This is the body of a 14 x 12 inch marching snare drum, and every fitting is screwed to it.

- Depth 304.8 mm. Standard 14 inch heads, with rings 355.6 mm inside, pull over both ends with 5,000 N each. A 0.5 mm covering is glued outside, with its ends lapped 15 mm at 108 degrees.
- Angles run anticlockwise, seen from above, from straight ahead of the player; heights run from mid-depth, up positive.
- Ten lugs at 18 degrees and every 36 after, each with two bosses, up to 8.3 mm across, at ±48 mm.
- Snare straps cross the lower edge at 72 and 252 degrees; the wires must lie close to the head.
- M4 screws: at 72 degrees, heights -69.4 and +42.6; at 242 and 262 degrees, height -93.4.
- M5 screws, height +69.6, at 7.5 degrees either side of 144 and 216.
- An air vent eyelet with a 10.9 mm barrel, clear of the fittings.
- Light, for outdoor use; 3,000 a year.

The heads only squeeze this part, so it can be light. I use 6 mm plywood, with plies glued round in a hot mould, 352.4 mm outside. With the 0.5 mm covering on, that leaves 1.1 mm inside the head ring, and 0.55 mm where the covering laps. The weakest section is the land of the bearing edge, 1 mm wide: 5,000 N on about 1,094 mm² is 4.6 MPa.

Both edges have 45 degree bevels, 1.5 mm outside and 3.5 mm inside, which a router reaches on a mandrel. At the two strap positions the lower edge dips 2 mm over 127 mm of arc, so that the straps can draw the wires against the head. Both bevels and the land follow the dip, and the film keeps the same edge under it.

All holes are radial, for drilling in one indexing jig: 9 mm for the bosses, 4.5 and 5.5 mm for the screws. The 11 mm vent hole sits at 36 degrees, midway between two lugs.

The covering keeps rain off the outside only. In the wet, an interior glue would let the plies part, so they are glued with phenolic resin, which is weatherproof and cures in the hot mould. The bare wood inside, on both edges, in the holes and on the last 4 mm outside at each end, which the covering leaves free, would soak up water. It gets two coats of waterborne exterior polyurethane lacquer, which doesn't attack the PVC covering, after covering, routing and drilling and before any fitting goes on. At about 0.06 mm dry, the lacquer adds some 25 g and leaves the screws and bosses free in their holes. The eyelet has only 0.05 mm round its barrel, so the vent hole is lacquered last, and the eyelet is set while that coat is wet.

CAD program (FreeCAD, mm):

```python
"""Shell. Both bevels and the land of the bearing edge follow the snare beds.

The origin is at mid-depth. J_LOW and the heights named _Z count from the lower hoop's rim, MID below it.
"""

from math import cos, degrees, radians, sin
import FreeCAD as App
import Part
from FreeCAD import Vector

SHELL_R, DEPTH = 176.2, 304.8  # 352.4 across takes standard 14 inch drum heads
WALL = 6  # plies glued with phenolic resin; all bare wood is lacquered after drilling
WRAP = 0.5
EDGE_OUT, EDGE_LAND = 1.5, 1  # double 45 degree bearing edge
BED_DEEP, BED_WIDE = 2, 127  # snare beds
OUT_R, IN_R, EDGE_R = SHELL_R + WRAP, SHELL_R - WALL, SHELL_R - EDGE_OUT
BED_ANGLE = degrees(BED_WIDE / 2 / SHELL_R)
LUGS, FIRST_LUG = 10, 18
LUG_ANGLES = [FIRST_LUG + 360 / LUGS * i for i in range(LUGS)]
BUTT_ANGLE, BRACKET_ANGLES = 252, (216, 144)
STRAINER_ANGLE = BUTT_ANGLE - 180
VENT_ANGLE = 36
VENT_Z = 202
VENT_HOLE = 11
COLLAR = 7
HOOP_HIGH = 18
SEAT = DEPTH / 2 - COLLAR  # from the middle of the drum to where a hoop bears on its ring
MID = SEAT + HOOP_HIGH
BOSS_AT = 48
BOSS_HOLE = 9
BUTT_Z = 70
BUTT_SCREW = 10
STRAINER_Z = 142
BASE_SCREWS = (-48, 64)
J_LOW = 198
J_BEND = 14
SOCKET_HIGH = 42
SOCKET_SCREW = 23
BRACKET_Z = J_LOW + J_BEND + SOCKET_HIGH / 2
CLEAR = {4: 4.5, 5: 5.5, 6: 6.6}
SIDES = (-1, 1)


def on_shell(angle, height):
    """x across, y up, z out of the shell."""
    c, s = cos(radians(angle)), sin(radians(angle))
    turn = App.Rotation(Vector(-s, c, 0), Vector(0, 0, 1), Vector(c, s, 0), "ZXY")
    return App.Placement(Vector(OUT_R * c, OUT_R * s, height), turn)


BOSSES = [(a, MID + side * BOSS_AT) for a in LUG_ANGLES for side in SIDES]
BUTT_HOLES = [(BUTT_ANGLE + side * BUTT_SCREW, BUTT_Z) for side in SIDES]
STRAINER_HOLES = [(STRAINER_ANGLE, STRAINER_Z + x) for x in BASE_SCREWS]
BRACKET_HOLES = [(a + side * degrees(SOCKET_SCREW / OUT_R), BRACKET_Z) for a in BRACKET_ANGLES for side in SIDES]
SHELL_HOLES = {BOSS_HOLE: BOSSES, CLEAR[4]: BUTT_HOLES + STRAINER_HOLES, CLEAR[5]: BRACKET_HOLES, VENT_HOLE: [(VENT_ANGLE, VENT_Z)]}


def drill_shell(body):
    for d, holes in SHELL_HOLES.items():
        for a, z in holes:
            drill = Part.makeCylinder(d / 2, 3 * WALL, Vector(0, 0, -1.5 * WALL))
            drill.Placement = on_shell(a, z - MID)
            body = body.cut(drill)
    return body


def bed_depth(share):
    """share: 0 in the middle of a snare bed, 1 at its end."""
    return BED_DEEP * (1 - share**2)


top, inner = DEPTH / 2, WALL - EDGE_OUT - EDGE_LAND
edge = [(SHELL_R, top - EDGE_OUT), (EDGE_R, top), (EDGE_R - EDGE_LAND, top), (IN_R, top - inner)]
waste = [(SHELL_R + 1, top + WALL), (SHELL_R + 1, top - EDGE_OUT - 1), *edge[1:3], (IN_R - 1, top - inner - 1), (IN_R - 1, top + WALL)]

points = [Vector(r, 0, z) for r, z in edge + [(r, -z) for r, z in reversed(edge)]]
profile = Part.Face(Part.makePolygon(points + points[:1]))
shell = profile.revolve(Vector(0, 0, 0), Vector(0, 0, 1), 360)
for middle in (STRAINER_ANGLE, BUTT_ANGLE):
    sections = []
    for share in (0.3 * i for i in range(-4, 5)):
        points = [Vector(r, 0, bed_depth(share) - z) for r, z in waste]
        section = Part.makePolygon(points + points[:1])
        section.rotate(Vector(0, 0, 0), Vector(0, 0, 1), middle + share * BED_ANGLE)
        sections.append(section)
    shell = shell.cut(Part.makeLoft(sections, True, False, False, 8))

result = drill_shell(shell)
Part.show(result)
```
